A 15 kg sorting robot braking at 3 m/s2 needs a floor plate that joins its running gear to a plastic body, 2,500 a year; places are x/y in mm, forward and left of the axle's middle. M4 screws meet it at ±197/±62, 140/158, 150/-146, -150/±146, 38/0, -40/0 (body), ±28/±124, ±28/±152 (drives), 86/-170, 86/-83, 105/-170, 105/-83 (tilt unit), -125/0, -60/±12, 162/±50, 178/±50 (casters), 81/35.5, 81/164.5, 111/35.5, 111/164.5 (battery), dowels of 4 mm at ±28/±138, 105/-142, 105/-99, and M3 screws at 52/0, 128/0, -110/0, -80/0 (sensors) and on board patterns 82x48 about -100/±134 and 90/-38, 88x48 about -100/74, 110x62 about -100/-67. Through it pass casters swinging 58 wide at ±170/0, gearmotors 43 wide from y ±22 to ±114, the drives' feet, 72 wide and 1.3 deep into its top from y ±108 to ±114, wheel wells 94 wide beyond ±164, a magnetic sensor 16x80 at -95/0 and a tag reader 60x40 at 90/0 that no closed metal ring may surround.

Steel would bend the field that the magnetic sensor reads, so the plate is 3 mm aluminium 5052, laser-cut and left flat. Its ends are arcs of 220 mm radius and its sides lie 352 apart.

The units that hang through it get openings with a little air: 68 mm holes for the casters, 46 mm wide ones for the gearmotors, widened to 76 mm at their outer ends for the drives' feet, and 100 mm notches at the wheel wells. The reader's window is 66 x 56. On its own it would be a closed ring, so a 3 mm slit leads from it to the front left edge.

The drives and the tilt unit each take their position from two dowels. One stands in a milled 4.05 mm hole and the other in a slot 1.5 mm longer that points at it, so the pair locates without binding. Holes and slots are cut in one set-up and get a 0.4 mm lead on top. Holes of 5.4 and 4.2 mm take clinched M4 nuts and M3 nuts and standoffs, because 3 mm of soft aluminium holds few threads.

The model, in build123d:

```python
"""Chassis."""

import math
from build123d import *

WELL_HALF = 42
PIVOT_Y, PIVOT_Z = -161, 77
TILT_X = 73
TILT_FOOT_SCREWS = [(x, z) for x in (-9, 78) for z in (13, 32)]
TILT_DOWELS = [(19, 32), (62, 32)]
WHEEL_R = 36
DRIVE_Y = 108
DRIVE_L = 53
DRIVE_FLANGE_T = 6
DRIVE_FOOT_HALF = 36
DRIVE_FOOT_SCREWS, DRIVE_DOWELS = [(x, z) for x in (-28, 28) for z in (16, 44)], [(-28, 30), (28, 30)]
DOWEL = 4
FLANGE = 42
MOTOR_L = 54
WHEEL_GEARBOX_L = 32
CHASSIS_Z, CHASSIS_T, CHASSIS_R, CHASSIS_HALF = 17, 3, 220, 176
CHASSIS_BOSSES = [(197, 62), (197, -62), (-197, 62), (-197, -62), (140, 158), (150, -146), (-150, -146), (-150, 146), (38, 0), (-40, 0)]
CLINCH_HOLE = {3: 4.2, 4: 5.4}
DOWEL_HOLE, DOWEL_SLOT, DOWEL_LEAD = 4.05, 1.5, 0.4  # of each bracket's two dowels, one stands in a hole and one in a slot so much longer
CASTER_X = 170
CASTER_HOLE = 68
BRIDGE_SCREWS = (16, 100)
LEVER_X = -60
LEVER_SCREW_PITCH = 24
SPRING_AT = 65
BATTERY_AT, BATTERY = (96, 100), (115, 100, 80)  # ahead of the axle, so that its weight holds the front caster down
STRAP_FOOT = 20
STRAP_PLAY = 0.5
STRAP_SCREW_PITCH = 30
READER_X = 90
READER_SCREW_PITCH = 76
READER_WINDOW = (66, 56)
READER_SLIT, READER_SLIT_PATH = 3, [(117, 20), (152, 55), (170, 155)]
MARKER_X = -95
MARKER_SCREW_PITCH = 30
MARKER_WINDOW = (19, 84)
SERVO_SCREWS = (82, 48)
CONTROLLER_SCREWS = (88, 48)
POWER_SCREWS = (110, 62)
LOW_STANDOFF, HIGH_STANDOFF = 12, 25
SERVO_AT = [(-100, 134, 180, LOW_STANDOFF), (-100, -134, 180, LOW_STANDOFF), (90, -38, 180, HIGH_STANDOFF)]  # left, right, tilt: x, y, turn, height
CONTROLLER_AT, POWER_AT = (-100, 74, 0, LOW_STANDOFF), (-100, -67, 0, LOW_STANDOFF)
CORNERS = [(1, 1), (1, -1), (-1, 1), (-1, -1)]
CHASSIS_TOP = CHASSIS_Z + CHASSIS_T


def grid(across, along, x=0, y=0):
    return [(x + i * across / 2, y + j * along / 2) for i, j in CORNERS]


TILT_SEAT = CHASSIS_TOP - PIVOT_Z
DRIVE_SEAT = CHASSIS_TOP - WHEEL_R


def drive_place(side):
    return Plane((0, side * DRIVE_Y, WHEEL_R), x_dir=(-side, 0, 0), z_dir=(0, side, 0)).location


def below(place, seat, spots):
    """Where the holes in a bracket's foot lie on the chassis."""
    return [tuple((place * Pos(x, seat, z)).position)[:2] for x, z in spots]


TILT_PLACE = Plane.YZ.location * Pos(PIVOT_Y, PIVOT_Z, TILT_X)
FEET = [(drive_place(side), DRIVE_SEAT, DRIVE_FOOT_SCREWS, DRIVE_DOWELS) for side in (1, -1)] + [(TILT_PLACE, TILT_SEAT, TILT_FOOT_SCREWS, TILT_DOWELS)]
FOOT_SCREWS = [xy for place, seat, screws, _ in FEET for xy in below(place, seat, screws)]
DOWEL_PAIRS = [below(place, seat, dowels) for place, seat, _, dowels in FEET]
FOOT_DOWELS = [xy for pair in DOWEL_PAIRS for xy in pair]
DOWEL_SLOTS = [Location(b, math.degrees(math.atan2(b[1] - a[1], b[0] - a[0]))) for a, b in DOWEL_PAIRS]  # each points at its hole
STRAP_HALF = BATTERY[1] / 2 + STRAP_PLAY
STRAP_HOLES = (STRAP_SCREW_PITCH, 2 * (STRAP_HALF + STRAP_FOOT - 6))
MOUNT_SCREWS = grid(*BRIDGE_SCREWS, CASTER_X) + [(LEVER_X, j * LEVER_SCREW_PITCH / 2) for j in (1, -1)]
STRAP_SCREWS = grid(*STRAP_HOLES, *BATTERY_AT)
SPRING_XY = (LEVER_X - SPRING_AT, 0)
SENSOR_SCREWS = [(x + i * pitch / 2, 0) for x, pitch in ((READER_X, READER_SCREW_PITCH), (MARKER_X, MARKER_SCREW_PITCH)) for i in (1, -1)]
BOARDS = [(at, SERVO_SCREWS) for at in SERVO_AT] + [(CONTROLLER_AT, CONTROLLER_SCREWS), (POWER_AT, POWER_SCREWS)]
STANDOFFS = [(x, y, at[3]) for at, screws in BOARDS for x, y in grid(*screws, *at[:2])]
milled = True

inner, outer = DRIVE_Y - WHEEL_GEARBOX_L - MOTOR_L - 3, DRIVE_Y + DRIVE_FLANGE_T + 2
with BuildPart() as chassis:
    with BuildSketch() as plate:
        with Locations(Rot(0, 0, 90)):
            Circle(CHASSIS_R)
        Rectangle(3 * CHASSIS_R, 2 * CHASSIS_HALF, mode=Mode.INTERSECT)
        with GridLocations(0, 2 * (DRIVE_Y + DRIVE_L + 20), 1, 2):  # wheel wells
            Rectangle(2 * WELL_HALF + 16, 40, mode=Mode.SUBTRACT)
        with GridLocations(0, inner + outer, 1, 2):  # gearmotors
            Rectangle(FLANGE + 4, outer - inner, mode=Mode.SUBTRACT)
        with GridLocations(0, 2 * outer - 10, 1, 2):
            Rectangle(2 * DRIVE_FOOT_HALF + 4, 10, mode=Mode.SUBTRACT)
        for x, size in ((READER_X, READER_WINDOW), (MARKER_X, MARKER_WINDOW)):
            with Locations((x, 0)):
                Rectangle(*size, mode=Mode.SUBTRACT)
        with GridLocations(2 * CASTER_X, 0, 2, 1):
            Circle(CASTER_HOLE / 2, mode=Mode.SUBTRACT)
        with BuildLine():
            Polyline(READER_SLIT_PATH)
            offset(amount=READER_SLIT / 2, kind=Kind.INTERSECTION)
        make_face(mode=Mode.SUBTRACT)
        fillet([v for v in plate.vertices() if abs(v.Y) > 1], 3)
        holes = [(5, CHASSIS_BOSSES), (4.5, FOOT_SCREWS + [SPRING_XY]), (DOWEL - 0.8, FOOT_DOWELS),
                 (CLINCH_HOLE[4], MOUNT_SCREWS + STRAP_SCREWS), (CLINCH_HOLE[3], SENSOR_SCREWS + [s[:2] for s in STANDOFFS])]
        for d, spots in holes:
            with Locations(spots):
                Circle(d / 2, mode=Mode.SUBTRACT)
    extrude(amount=CHASSIS_T)
    if milled:
        with BuildSketch():
            with Locations([hole for hole, _ in DOWEL_PAIRS]):
                Circle(DOWEL_HOLE / 2)
            with Locations(DOWEL_SLOTS):
                SlotCenterToCenter(DOWEL_SLOT, DOWEL_HOLE)
        extrude(amount=CHASSIS_T, mode=Mode.SUBTRACT)
        chamfer(chassis.edges(Select.LAST).group_by(Axis.Z)[-1], DOWEL_LEAD)

result = chassis.part
```
